The lower jaw of a take-apart toy dinosaur turns on this glowing bone, which must go onto the neck by hand, hold the mouth at any angle up to 25 degrees and show blunt teeth. All from the pivot axis, in axes that turn with the jaw (x to the tail, y up, z sideways, in mm; the shut jaw lies 5 degrees chin up): the neck has a conical seat on each side at z = ±8.8, 3.8 across at its face, narrowing at 30 degrees to the axis and 1.0 deep; at full opening a throat shelf 9 wide lies under x = -14.3 to -6.3, with its top at y = 1.8 at x = -13.4; and a clear jaw skin brings up two pins on the middle line at x = -26 and -19, 2.4 thick at the root and 1.68 under the nib, with 0.25 nibs that face the chin and the tail and catch at y = 7.8 and 3.8. The jaw weighs about 4 g, centred some 17 ahead of the pivot, and 100,000 are made a year.

Glowing means ABS filled with phosphorescent pigment, which is less tough than plain ABS, so the springs must work gently. The bone is a horseshoe with 2 mm walls. Its two rear arms carry cones whose tips are moulded 8.1 mm from the middle and seat at 8.4. That 0.3 mm of preload gives an estimated 2.3 N a side.

Friction at 0.3 then holds 2 x 0.3 x 2.3 / sin 30° x 1.78 = 4.9 N mm; the jaw's weight needs 0.04 x 17 = 0.7. Snapping on spreads each arm only 0.7 mm, and the roots have a 2 mm radius.

A cross wall at x = -13.4 ends the floor and lands on the throat's shelf. Collars through the floor take the skin's pins. Ten teeth, 2 mm high, end in 1.3 mm flats for small fingers. The mould opens upward, so a pad runs down from each cone to keep it free of undercut.

CAD program (build123d, mm):

```python
"""Jaw bone."""

import math
from functools import cache
from build123d import *

WALL = 1.2
BONE_WALL = 1.2
RIB = 1.0
GAP = 0.3  # how far the cross wall's top lies under the bone's
DRAFT = math.tan(math.radians(1))
LEAN = math.tan(math.radians(3))  # draft of the sides of the pad under each cone
STEEP = math.tan(math.radians(0.6))  # draft of the click pins' holes
LEAD = 0.3  # bevel of the teeth's tips, and the pad's margin beside its cone
PLAY = 0.15  # room beside a click pin in its hole; the collar's radius grows by as much
PIN_D = 2.0
BOSS_D = 3.8
CLICK_TIP_D = 1.4
CLICK_PRELOAD = 0.03
NIB = 0.25
NIB_RAMP = 55
PAST = 0.5  # overlap, so that bodies join and cut cleanly
THROUGH = 18  # ribs and bosses are drawn this far, through to the wall
JAW_FACE = 8.8
STUB_D = 4.2
STUB_CONE = 30
STUB_PAD = 0.45
STUB_SEAT_D, STUB_SEAT, STUB_PRELOAD = 3.8, 0.4, 0.3
JAW_TOP, JAW_THROUGH = 11.5, 26
JAW_CLICKS, JAW_STOUT = [(-26, 180, 3.6), (-19, 0, 1.2)], 1.2  # X, the way that the nib faces and depth of the ledge
COLLAR_DROP = 0.6
MANDIBLE = [(-32.4, 0), (-31.3, 3.3), (-27, 6.6), (-20, 9.4), (-12, 11.4), (-5, 12), (2, 12), (10, 12)]
MANDIBLE_WALL = 2.0  # stout, for it springs, and the teeth grow out of it
BITE, BITE_SLOPE = 3.2, 13  # top of the jaw bone over the pivot, and its rise to the chin
MANDIBLE_DEEP, TRANSOM = 4.4, -13.4  # a cross wall ends its floor, and lands on the throat's shelf
TRANSOM_FILLET = 2.0  # at the root of each spring arm
JAW_PLATE_TOP = [(-9.5, 4), (-7, 6.2), (-4, 8.6), (0, 9.6), (3.8, 8.4), (5.5, 5), (5.5, 0.5)]
JAW_PLATE_BOTTOM = [(5.7, 2.5), (4.3, -1.7), (1.8, -4.7), (-3, -6.2), (-7.2, -4.6), (-9.8, -0.4), (-13.5, 1.9)]
LOWER_TEETH = [(-29.8, 1.7), (-26.8, 4.2), (-23.2, 6), (-19.6, 7.3), (-16, 8.4)]
LOWER_TOOTH_D, LOWER_TOOTH_H, LOWER_TOOTH_TIP = 2.4, 2.0, 1.3  # blunt, for a child's fingers


def drawn(face, start, end, drift=(0, 0)):
    """The face drawn out along Z; it drifts sideways by the draft."""
    way = Vector(drift[0] * DRAFT, drift[1] * DRAFT, 1)
    return Solid.extrude(face.moved(Pos(way * start)), way * (end - start))


def beyond(line, far, smooth=True, reach=0):
    """The face between a line and the height far; it runs on level for reach at both ends."""
    points = [Vector(p) for p in line]
    edges = [Edge.make_spline(points)] if smooth else Wire.make_polygon(points, close=False).edges()
    a, b = points[0] - Vector(reach, 0), points[-1] + Vector(reach, 0)
    frame = [b, (b.X, far), (a.X, far), a]
    return Face(Wire([*edges, *Wire.make_polygon([points[-1], *frame, points[0]] if reach else frame, close=False).edges()]))


def turned(*profile):
    """A body of revolution about Z, from points of (radius, Z)."""
    with BuildPart() as body:
        with BuildSketch(Plane.XZ):
            Polygon((0, profile[0][1]), *profile, (0, profile[-1][1]), align=None)
        revolve(axis=Axis.Z)
    return body.part


def run(rise, angle):
    """The length along Z of a ramp that stands at this angle to it."""
    return rise / math.tan(math.radians(angle))


def rings(*levels):
    """A body through circles of (X of the centre, radius, Z)."""
    with BuildPart() as body:
        for x, r, z in levels:
            with BuildSketch(Plane((x, 0, z))):
                Circle(r)
        loft(ruled=True)
    return body.part


def click_waist(ledge, stout):
    """The narrowest circle of a click pin's hole: it touches the pin under the nib, and lets it bend back."""
    r = CLICK_TIP_D * stout / 2
    front, back = r - CLICK_PRELOAD, -r - NIB - PLAY
    return (front + back) / 2, (front - back) / 2, ledge


def click_throat(ledge, stout=1.0):
    """That hole from its mouth at Z = 0 up to the ledge."""
    mouth = PIN_D * stout / 2 + PLAY
    return rings((0, mouth, -PAST / 2), (0, mouth, 0), click_waist(ledge, stout))


def click_bore(ledge, stout=1.0, deep=THROUGH):
    """That hole from the ledge on, where the nib lies."""
    x, waist, _ = click_waist(ledge, stout)
    r = waist - x + STEEP
    return rings((x, waist, ledge), (0, r, ledge + run(r - x - waist, NIB_RAMP)), (0, r + STEEP * deep, ledge + deep))


def facing(at, way, z=0.0):
    return Pos(*at, z) * Rot(Z=way)


def cone_radius(depth):
    """Radius of the neck's conical seat, so deep under its face."""
    return STUB_SEAT_D / 2 - depth * math.tan(math.radians(STUB_CONE))


def fin(a, b, start, end, thick=RIB):
    """A straight rib from a to b, with its free edge at Z = start."""
    a, b = Vector(a), Vector(b)
    with BuildPart() as rib:
        with BuildSketch(Plane.XY.offset(start)):
            SlotCenterPoint((a + b) / 2, b, thick)
        extrude(amount=end - start, taper=-1)
    return rib.part


def handed(part, left):
    return part if left else part.mirror(Plane.XY)


HANG = Plane((0, JAW_TOP, 0), x_dir=(1, 0, 0), z_dir=(0, -1, 0))
UPRIGHT = Plane((0, 0, 0), x_dir=(1, 0, 0), z_dir=(0, 1, 0))


def bite(x):
    """Height of the jaw bone's top."""
    return BITE - x * math.tan(math.radians(BITE_SLOPE))


def collar_foot(x):
    """Height of the mouth of a click pin's socket."""
    return bite(x) - MANDIBLE_DEEP - COLLAR_DROP


def horseshoe(lift, inner=False):
    """The jaw bone's plan, or its room's, with its draft, on a plane that lies lift over its top."""
    plan = Edge.make_spline([(x, -side) for x, side in MANDIBLE[:0:-1]] + MANDIBLE)
    spots = [(plan @ (k / 24), (plan % (k / 24)).rotate(Axis.Z, -90)) for k in range(25)]
    points = [p + way * (MANDIBLE_WALL - lift * DRAFT if inner else abs(lift) * DRAFT) for p, way in spots]
    points = [Vector(p.X, bite(p.X) + lift, p.Y) for p in points]
    return Wire([Edge.make_spline(points, parameters=list(range(25))), Edge.make_line(points[-1], points[0])])


def side_profile(curve, *corners):
    return drawn(Face(Wire([Edge.make_spline([Vector(p) for p in curve]), *Wire.make_polygon([curve[-1], *corners, curve[0]], close=False).edges()])), -15, 15)


@cache
def jaw_bone_outside():
    with BuildPart() as bone:
        keel = (-36, bite(-36) - MANDIBLE_DEEP), (-36, 14), (JAW_PLATE_BOTTOM[0][0], 14)
        add(Solid.make_loft([horseshoe(0), horseshoe(-14)], True) & side_profile(JAW_PLATE_BOTTOM, *keel))
        add(Solid.make_loft([horseshoe(0), horseshoe(10)], True) & side_profile(JAW_PLATE_TOP))
    return bone.part


@cache
def jaw_bone_room():
    with BuildPart() as hollow:
        add(Solid.make_loft([horseshoe(10, True), horseshoe(-14, True)], True))
        floor = [(x, bite(x) - MANDIBLE_DEEP + BONE_WALL) for x in (-40, TRANSOM)]
        add(drawn(beyond(floor, -20, False), -15, 15), mode=Mode.SUBTRACT)
        add(HANG * fin((TRANSOM, -THROUGH), (TRANSOM, THROUGH), JAW_TOP - bite(TRANSOM) + GAP, JAW_THROUGH + 2, BONE_WALL), mode=Mode.SUBTRACT)
        roots = [(TRANSOM + BONE_WALL, 0, side * (MANDIBLE[-1][1] - MANDIBLE_WALL)) for side in (-1, 1)]
        fillet([hollow.edges().sort_by_distance(root)[0] for root in roots], TRANSOM_FILLET)
        add([stub(1), stub(-1)], mode=Mode.SUBTRACT)
    return hollow.part


def at_collar(x, way):
    return UPRIGHT.location * facing((x, 0), way, collar_foot(x))


def jaw_bone_studs():
    """The lower teeth, and the collars for the jaw skin's click pins."""
    r, collar = LOWER_TOOTH_D / 2, (BOSS_D + PIN_D * (JAW_STOUT - 1)) / 2 + PLAY
    tooth = turned((r + 0.1, BONE_WALL / 2 - MANDIBLE_DEEP), (r, 0), (LOWER_TOOTH_TIP / 2 + LEAD, LOWER_TOOTH_H - LEAD), (LOWER_TOOTH_TIP / 2, LOWER_TOOTH_H))
    teeth = [tooth.moved(UPRIGHT.location * Pos(x, side * out, bite(x))) for x, out in LOWER_TEETH for side in (-1, 1)]
    return teeth + [at_collar(x, way) * turned((collar - 0.05, 0), (collar, 1.2), (collar - 0.08, ledge + 1.5)) for x, way, ledge in JAW_CLICKS]


def collar_throats():
    return [at_collar(x, way) * click_throat(ledge, JAW_STOUT) for x, way, ledge in JAW_CLICKS]


def collar_bores():
    return [at_collar(x, way) * click_bore(ledge, JAW_STOUT, 2) for x, way, ledge in JAW_CLICKS]


def under_stub(deep):
    """The outline of the pad under a stub: it widens downward, by its draft."""
    top, foot = STUB_D / 2 + LEAD, STUB_D / 2 + LEAD + deep * LEAN
    return Face(Wire.make_polygon([(-top, 0), (-foot, -deep), (foot, -deep), (top, 0)]))


def stub(side):
    """The cone inside a jaw plate, and the pad that runs down from it."""
    tip, plate = JAW_FACE - STUB_SEAT - STUB_PRELOAD, MANDIBLE[-1][1] - MANDIBLE_WALL
    shoulder = tip + (STUB_D / 2 - cone_radius(STUB_SEAT)) / math.tan(math.radians(STUB_CONE))
    with BuildPart() as pivot:
        with BuildSketch(Plane.XY.offset(plate + PAST)):
            add(under_stub(2 * STUB_D))
        extrude(amount=-2 * WALL)
        split(bisect_by=Plane((0, 0, plate - STUB_PAD), z_dir=(0, DRAFT, 1)))
        add(turned((cone_radius(STUB_SEAT), tip), (STUB_D / 2, shoulder), (STUB_D / 2, plate + PAST)))
    return handed(pivot.part, side > 0)


with BuildPart() as bone:
    add(jaw_bone_outside())
    add(jaw_bone_room(), mode=Mode.SUBTRACT)
    add(jaw_bone_studs())
    add(collar_throats() + collar_bores(), mode=Mode.SUBTRACT)

result = bone.part
```
